A pipe clamp is tightened by this part, which a hand knob turns and which pushes a jaw against the pipe.

Its neighbours, starting from the nut's upper end:
- The nut is 102.5 mm long. Its bore is 10.2 mm, with M12 × 1.75 thread in the lowest 27 mm only. The part is inserted from below.
- Above the nut sit a thrust washer (6.1 mm bore, 12 mm outside, 1.2 mm thick) and the jaw (4 mm thick, 6.3 mm hole). The jaw must stay free to turn on the part and is kept on by an M4 × 8 button-head screw.
- The washer must be able to rise from the nut's end to 13.5 mm above it.
- Below the nut sits the knob, with a 10 mm bore 28 mm deep and a 3 mm cross pin 20 mm from its face.

It carries 8 N m from the knob and 4.4 kN of thrust. Dry studio use; 3,000 pieces a year.

The knob's face has to stand 102.5 + 13.5 = 116 mm below the washer. With 0.5 mm left between knob and shoulder, so that the pin alone places the knob, the screw measures 115.5 mm between shoulders.

It is turned from 23MnB4 bar and blackened; 3,000 a year do not pay for heading dies. The shank is 9.8 mm, so it passes up through the nut's thread. Only the last 25 mm is threaded M12, and about 11 mm or more stays engaged over the whole travel.

At the top, the shank steps down to a 6 mm tip. The step carries the thrust: 4.4 kN on 46 mm² is 95 MPa. The tip is 5.5 mm long against 5.2 mm of washer and jaw, so the M4 screw can be tight while the jaw stays free. The tail is 9.9 mm in diameter, cross drilled for the pin.

The part in CadQuery (millimetres):

```python
"""Clamp screw."""

import cadquery as cq

SCREW_D = 12
SCREW_L, THREAD_L, SHANK_D = 115.5, 25, 9.8  # between the shoulders
TIP_D = 6
TIP_PLAY = 0.3
WASHER_T = 1.2
KEEPER_D = 4
KEEPER_PITCH = 0.7
KEEPER_TAP_L, KEEPER_DRILL_L = 9.5, 12
FIT, KNOB_GAP = 0.1, 0.5  # a knob's play on its spigot and to the shoulder, so that the pin alone places it
THREAD_LEAD, END_CHAMFER = 0.75, 0.5
JAW_T = 4
T_WIDE = 27
T_PIN_Z = 20
T_BORE, T_BORE_L = 10, 28
PIN_D = 3
TIP_L = WASHER_T + JAW_T + TIP_PLAY

shoulder = cq.Workplane("XY", origin=(0, 0, -SCREW_L))

thread = shoulder.circle(SCREW_D / 2).extrude(THREAD_L).edges("%CIRCLE").chamfer(THREAD_LEAD)
shank = shoulder.circle(SHANK_D / 2).extrude(SCREW_L)
spigot = (
    shoulder.circle((T_BORE - FIT) / 2)
    .extrude(-(T_BORE_L - 1))
    .faces("<Z")
    .edges()
    .chamfer(END_CHAMFER)
)
tip = cq.Workplane("XY").circle(TIP_D / 2).extrude(TIP_L)

cross_hole = (
    cq.Workplane("YZ", origin=(0, 0, -SCREW_L - KNOB_GAP - T_PIN_Z))
    .circle(PIN_D / 2)
    .extrude(T_WIDE / 2, both=True)
)

screw = (
    thread.union(shank)
    .union(spigot)
    .union(tip)
    .faces(">Z")
    .workplane(origin=(0, 0, TIP_L))
    .cboreHole(KEEPER_D - KEEPER_PITCH, KEEPER_D, KEEPER_TAP_L, KEEPER_DRILL_L)
    .cut(cross_hole)
)

result = screw
```
